Design the brake that keeps a toy robot's hand-posed arm where a child leaves it. The arm weighs about 1.4 g and swings through 25 degrees; about 15 mN m of friction feels right and survives a bumpy ride. Inside the body the arm's pivot carries a tail 2 mm thick, whose edge is an arc of 7 mm radius about the pivot axis. Facing it, a fixed rib 1.2 mm thick ends 8.8 mm behind the axis and 2.7 mm below it, with its flat sides up and down. The tail arrives from the front as the arm is laid in and the shells close. There are two arms per toy, so 400,000 a year, fitted by hand.

15 mN m at a 7 mm radius is only 2.1 N of rubbing force, but it must stay steady despite moulding tolerances. A soft part squeezed by a set amount does that better than two hard plastics touching, so the pad is silicone of 60 Shore A.

It is a small fork. The slot is 1 mm wide and grips the 1.2 mm rib, so the pad stays put during assembly without glue or a screw. The nose ahead of the slot is 2.6 mm thick and rounded to 2 mm radius. The closing body presses the arc 0.4 mm into it, about 15%. The tail arrives along the legs, so it pushes the pad onto its rib and not off it.

At 2.4 mm wide, the pad covers the whole tail. The profile is constant, so a simple two-part mould parted at one side face makes it. The torque is an estimate to be tested.

The model, in FreeCAD:

```python
"""Friction pad. The z axis is the centre of the nose's rounding, 8.2 mm behind the arm's pivot axis and 2.7 mm below it; the legs point to +x, the robot's rear."""

import FreeCAD as App
import Part
from FreeCAD import Vector

PAD_R = 2
PAD_W = 2.4
PAD_L = 7
PAD_NOSE = 2.6
PAD_RIB = 1.2
PAD_GRIP = 0.2

z = -PAD_W / 2
end = PAD_L - PAD_R
slot_x = PAD_NOSE - PAD_R
slot_y = (PAD_RIB - PAD_GRIP) / 2

legs = Part.makePolygon([
    Vector(0, -PAD_R, z),
    Vector(end, -PAD_R, z),
    Vector(end, -slot_y, z),
    Vector(slot_x, -slot_y, z),
    Vector(slot_x, slot_y, z),
    Vector(end, slot_y, z),
    Vector(end, PAD_R, z),
    Vector(0, PAD_R, z),
])
nose = Part.Arc(Vector(0, PAD_R, z), Vector(-PAD_R, 0, z), Vector(0, -PAD_R, z)).toShape()
pad = Part.Face(Part.Wire(legs.Edges + [nose])).extrude(Vector(0, 0, PAD_W))

result = pad
Part.show(result)
```
